Design the leg that joins a caster to the roof of a field robot, 24 a year, exposed to rain and mud. Taking the roof's underside as datum, the leg starts 15 mm below it, under the bends of two 6 mm brackets: one lies on its outer side, with bolts at 60 and 340 mm, the other on its rear face, with bolts at 180 and 368 mm, all on the leg's centre line and inside 12 mm crush tubes that pass through the leg. Its lower end lies 819 mm down and 50 mm further back, tilted by 7 degrees, and takes two square sleeves of 35.7 mm, held from both sides by M4 screws 18 and 99 mm up from the end and 3 mm ahead of the middle; a rubber plug sits above them, its top 151 mm up, and water must not stand on it. A clod can push the caster up with 870 N, 240 mm behind the leg's upper part.

The sleeves ask for a square bore of 36 mm. A 40 mm aluminium tube with 2 mm walls gives it, and its flat sides suit the brackets. The load makes 870 N x 240 mm = 209 Nm. At the lowest bracket bolt, with 12 mm holes in the front and rear walls, the section modulus is about 2,670 mm³, so the stress is 78 MPa, well below the yield of 6063-T6.

One bend of 7 degrees at a radius of 200 mm gives the offset. The tube stays straight for 385 mm from its top, so all four bracket bolts lie above the bend. Below it a straight run of 398 mm leaves the sleeves a true bore.

The 12 mm holes are reamed through both walls in a jig, so that the crush tubes locate the brackets. The sleeve screws get 4.5 mm holes. A 6 mm drain in the front wall opens just above the plug, and lets out the water that runs down inside.

The part in CadQuery (millimetres):

```python
"""Rear leg."""

import math
import cadquery as cq

CLEAR = {3: 3.4, 4: 4.5, 5: 5.5, 6: 6.6, 8: 9, 10: 11}
HEAVY_SHEET, LIGHT_SHEET = 6, 2
BEND_RADIUS = {HEAVY_SHEET: 9, LIGHT_SHEET: 2}  # inside
REAR_LEG = 40
REAR_LEG_WALL = 2
TUBE_CORNER = 1  # inside
LEG_DROP = HEAVY_SHEET + BEND_RADIUS[HEAVY_SHEET]
RAKE, RAKE_RADIUS, UPPER_RUN, RAKED_RUN = 7, 200, 385, 398
RAKE_SIN, RAKE_COS = math.sin(math.radians(RAKE)), math.cos(math.radians(RAKE))
RAKE_SHIFT = RAKE_RADIUS * (1 - RAKE_COS) + RAKED_RUN * RAKE_SIN
RAKE_DROP = LEG_DROP + UPPER_RUN + RAKE_RADIUS * RAKE_SIN + RAKED_RUN * RAKE_COS
GUSSET_BOLTS, BRACE_BOLTS = (-60, -340), (-180, -368)
CRUSH_HOLE = 12
LEG_PLUG = (45, 8)
DRAIN = 6
SWIVEL_TOP = 108
SLEEVE_SCREW_ZS = (18, 99)
SLEEVE_SCREW_Y = -3
REAR_PLUG_Z = SWIVEL_TOP + 35


def box_tube(width, height, wall, inner_radius):
    inner = cq.Sketch().rect(width - 2 * wall, height - 2 * wall).vertices().fillet(inner_radius).reset()
    outer = cq.Sketch().rect(width, height).vertices().fillet(inner_radius + wall).reset()
    return outer.face(inner, mode="s")


path = (
    cq.Workplane("YZ")
    .moveTo(0, -LEG_DROP)
    .lineTo(0, -LEG_DROP - UPPER_RUN)
    .tangentArcPoint((RAKE_RADIUS * (1 - RAKE_COS), -RAKE_RADIUS * RAKE_SIN))
    .lineTo(RAKE_SHIFT, -RAKE_DROP)
)

gusset_holes = (
    cq.Workplane("YZ")
    .pushPoints([(0, z) for z in GUSSET_BOLTS])
    .circle(CRUSH_HOLE / 2)
    .extrude(REAR_LEG / 2, both=True)
)
brace_holes = (
    cq.Workplane("XZ")
    .pushPoints([(0, z) for z in BRACE_BOLTS])
    .circle(CRUSH_HOLE / 2)
    .extrude(REAR_LEG / 2, both=True)
)

# Holes of the raked run, drawn upright from the leg's end
sleeve_holes = (
    cq.Workplane("YZ")
    .pushPoints([(SLEEVE_SCREW_Y, z) for z in SLEEVE_SCREW_ZS])
    .circle(CLEAR[4] / 2)
    .extrude(REAR_LEG / 2, both=True)
)
rear_drain = (
    cq.Workplane("XZ", origin=(0, -REAR_LEG / 2, REAR_PLUG_Z + LEG_PLUG[1] + DRAIN / 2))
    .circle(DRAIN / 2)
    .extrude(-REAR_LEG_WALL)
)
raked_holes = (
    sleeve_holes.union(rear_drain)
    .rotate((0, 0, 0), (1, 0, 0), RAKE)
    .translate((0, RAKE_SHIFT, -RAKE_DROP))
)

leg = (
    cq.Workplane("XY", origin=(0, 0, -LEG_DROP))
    .placeSketch(box_tube(REAR_LEG, REAR_LEG, REAR_LEG_WALL, TUBE_CORNER))
    .sweep(path)
    .cut(gusset_holes)
    .cut(brace_holes)
    .cut(raked_holes)
)

result = leg
```
